In the travelling carriage of a toy claw machine, a gear turns a small rack pinion beside it, and this shaft joins the two. Measured along the axis from a fixed stop, the gear's hexagon bore, 3.15 mm across flats, runs from 0.7 to 9.2 mm. The pinion's hexagon bore, 2.95 mm, runs from 9.35 to 14.85 mm and must sit tight. A wall at 15.2 mm closes the far end.

With the motor stalled the shaft passes on 106 mN m, and the pinion's teeth, at 5.4 mm radius, push with 20 N. It turns at about 64 rpm, indoors and lightly greased. One goes into each toy, 100,000 a year.

Both bores are hexagons, so plain drawn hexagon bar of 3 mm does the job without any machining along its length. It slides into the gear with 0.15 mm of clearance and presses into the pinion with 0.05 mm of grip. The bar must be ordered to h9, 2.975 to 3 mm: the usual h11 lets it be 0.06 mm under size, which would use up the whole grip.

Stalled, 106 N mm on a section of 0.188 × 3³ = 5.1 mm³ gives 21 MPa in torsion. The pinion overhangs the gear, and 20 N even at its outer face, 5.65 mm out, bends the shaft with 113 N mm; on 0.104 × 3³ = 2.8 mm³ that is 40 MPa. Together they come to about 54 MPa, little for steel. Free-cutting steel saws cleanly and cheaply.

The length is 14.5 mm. With 0.2 mm of air at the stop, the shaft fills the gear's bore and ends 0.15 mm inside the pinion's outer face, so it never rubs on the wall. Stop and wall keep it in place, and no groove or clip is needed.

Tumbling takes off the saw burrs, which would otherwise scrape the plastic bores, and 5 µm of nickel keeps rust away.

The model, in build123d:

```python
"""Stub shaft; z = 0 is its end at the stop, 0.2 mm clear of the stop's face, and +z runs toward the pinion."""

from build123d import *

HEX = 3
STUB_SHAFT_L = 14.5
ADD = Mode.ADD


def rise(sketch, z0, z1, draft=0, mode=ADD, on=Plane.XY):
    """Extrudes a sketch from z0 to z1, up or down, narrowing by the draft."""
    solid = extrude(sketch, abs(z1 - z0), dir=(0, 0, 1), taper=draft, mode=Mode.PRIVATE)
    if z1 < z0:
        solid = solid.mirror(Plane.XY)
    add(on.offset(z0).location * solid, mode=mode)


def hexagon(flats):
    with BuildSketch() as sketch:
        RegularPolygon(flats / 2, 6, major_radius=False)
    return sketch.sketch


length = STUB_SHAFT_L

with BuildPart() as shaft:
    rise(hexagon(HEX), 0, length)

result = shaft.part
```
